- Carries the lower ends of two chain rails where crates are loaded onto a sloping conveyor.
- The rails are channels 40 mm wide, centred 170 mm either side of the middle. They rest on top of the beam, which crosses them at right angles and is tilted with them at 12.5°.
- Two posts stand under it, centred 225 mm either side of the middle. Each is 30 mm wide across the machine and is cut to suit the beam's underside.
- The returning chains run beneath, their upper faces 109 mm below the rails' undersides.
- Load: 250 N from each rail. Two 10 kg crates with rails and chains make 26 kg; this is doubled for crates that are set down hard.
- Rails and posts are 304 stainless, and everything is hosed daily.
- One per machine; 40 machines a year.

Each rail lands only 55 mm from a post's axis, so the beam is bent very little: 250 N × 55 mm / 2,340 mm³ = 6 MPa. A light rectangular tube, 40 × 30 × 2 mm, is ample.

I lay it flat, with the 40 mm side under the rails. Each rail then has 32 mm of flat seat between the corner radii, and the beam is only 30 mm high, which leaves 79 mm above the returning chains.

It is 480 mm long, so its ends are flush with the outer sides of the posts and no length of tube juts out to catch feathers. The ends are square: the whole beam tilts with the rails, and the posts take up the angle.

304 tube is sawn to length and welded to rails and posts. Its walls have no holes, so no wash water enters once the ends are capped.

The model, in build123d:

```python
"""Trestle beam, along z from one end: z runs across the machine, x along the rails, and y is up, square to them."""

from build123d import *

RIB_W, RIB_H = 40, 30  # the tube's width along the rails, and its height
TUBE_WALL, TUBE_R = 2, 4
TRESTLE_X = 225
length = 2 * TRESTLE_X + RIB_H
wide = RIB_W
high = RIB_H
mitre = 0

with BuildPart() as tube:
    with BuildSketch():
        RectangleRounded(wide, high, TUBE_R)
        RectangleRounded(wide - 2 * TUBE_WALL, high - 2 * TUBE_WALL, TUBE_R - TUBE_WALL, mode=Mode.SUBTRACT)
    extrude(amount=length + high * bool(mitre))
    if mitre:
        split(bisect_by=Plane(Location((0, 0, length), (-mitre, 0, 0))), keep=Keep.BOTTOM)

result = tube.part
```
